Cables leave a robot's hollow forearm through the middle of an oil-filled gearbox. Your piece must lead them through and keep the oil away from them.

Datum: the rear face of the forearm's gear wheel; backward is positive. The wheel has a 65 mm bore that runs 31.2 mm forward from this face, to the hollow forearm with its 56 mm bore. Screw heads stand round the bore on the wheel's face, 68 mm across their inner sides and 12 high. A lip seal, 65 × 85 × 10, sits in the fixed cover from 35 to 45. Behind it the cover's room is 74 mm across and ends in a wall at 67.

The piece turns with the wheel, up to 300° either way at 150° a second. It carries no load but the seal's drag. The cable bundle is 11 mm thick. One per robot, 300 a year.

Since it turns with the wheel, the piece can be a plain tube fixed in the wheel's bore, with the cover's seal running on it. It is turned from C45 tube, and its outside is ground as a track for the lip. At 150° a second the track moves at only 2.6 × 32.5 = 85 mm/s, so it is left unhardened.

The front 31.2 mm measures 65.11 mm and is pressed into the wheel. That 0.11 mm of tightness holds it against the seal's drag and closes the oil's way along the bore. The rest is 65 mm and passes the screw heads with 1.5 mm to spare. It ends at 53, which is 8 mm beyond the seal and 14 mm short of the cover's wall.

The cover brings the seal on over the rear end, with the lip foremost. A plain 0.6 mm chamfer would narrow that end only to 63.8 mm, so its edge could cut the lip or turn it over and let oil through to the cables. The last 5.5 mm of the outside therefore taper from 65 to 61 mm, at 20° to the axis and without burrs. The taper starts 2.5 mm behind the seal and leaves a 4 mm wall at the end.

The 53 mm bore leaves a 6 mm wall and ample room for the cables to twist.

CAD program (build123d, mm):

```python
"""Axis 4 sleeve, along z. The datum, the wheel's rear face, is at z = -285, and backward is -z."""

from build123d import *

SHIM_T = 1.8  # the shim between the wheel and the end of the forearm's shaft, ground to suit from sheet of 2
LEAD_IN = 0.6
WAYS = {"+x": Vector(1, 0, 0), "-x": Vector(-1, 0, 0), "+y": Vector(0, 1, 0), "-y": Vector(0, -1, 0), "+z": Vector(0, 0, 1), "-z": Vector(0, 0, -1)}
PLANES = {"x": Plane.YZ, "y": Plane.XZ, "z": Plane.XY}


def pressed(d):
    """The diameter of a shank that is pressed into a bore of d."""
    return round(1.0015 * d + 0.012, 2)


def stepped(*steps):
    """Profile corners from steps of (diameter, from, to)."""
    return [(d / 2, z) for d, *ends in steps for z in ends]


WHEEL_4_X = (-285, -250)
SLEEVE_4_D, SLEEVE_4_BORE, SLEEVE_4_END = 65, 53, -338
SLEEVE_4_TIP, SLEEVE_4_TAPER = 61, 5.5  # the rear end's diameter and its taper's length: 20 degrees to the axis, free of burrs, to lead the seal's lip on
SPINDLE_END = -252
WHEEL_4_FLOOR = SPINDLE_END - SHIM_T


def outline(corners):
    """A polygon; a corner's third number rounds it."""
    area = sum(a[0] * b[1] - b[0] * a[1] for a, b in zip(corners, [*corners[1:], corners[0]]))
    with BuildSketch() as sketch:
        Polygon(*[c[:2] for c in (corners if area > 0 else corners[::-1])], align=None)
        for u, v, *radius in corners:
            if radius:
                fillet(sketch.vertices().sort_by_distance((u, v, 0))[0], radius[0])
    return sketch.sketch


def spun(profile, axis="z", at=(0, 0), mode=Mode.ADD):
    """Revolves a profile of (radius, place along the axis) about the axis through at."""
    plane, way = PLANES[axis], WAYS["+" + axis]
    origin = plane.from_local_coords(at)
    return revolve(Plane(origin, x_dir=plane.x_dir, z_dir=plane.x_dir.cross(way)) * outline(profile), Axis(origin, way), mode=mode)


def eased(profile):
    """The profile with a lead-in chamfer on each square outside corner. It runs up its outside and down its inside."""
    profile = [p for p, q in zip(profile, [*profile[1:], profile[0]]) if p != q]
    corners = []
    for before, corner, after in zip([profile[-1], *profile], profile, [*profile[1:], profile[0]]):
        a, b = Vector(*corner) - Vector(*before), Vector(*after) - Vector(*corner)
        if corner[0] and abs(a.dot(b)) < 1e-6 and a.cross(b).Z > 0 and min(a.length, b.length) > 2.4 * LEAD_IN:
            corners += [tuple(Vector(*corner) + way.normalized() * LEAD_IN)[:2] for way in (-a, b)]
        else:
            corners.append(corner)
    return corners


def turned(profile):
    return spun(eased(profile))


AXIS_4_SLEEVE = stepped((SLEEVE_4_TIP, SLEEVE_4_END), (SLEEVE_4_D, SLEEVE_4_END + SLEEVE_4_TAPER, WHEEL_4_X[0]), (pressed(SLEEVE_4_D), WHEEL_4_X[0], WHEEL_4_FLOOR), (SLEEVE_4_BORE, WHEEL_4_FLOOR, SLEEVE_4_END))

with BuildPart() as p:
    turned(AXIS_4_SLEEVE)

result = p.part
```
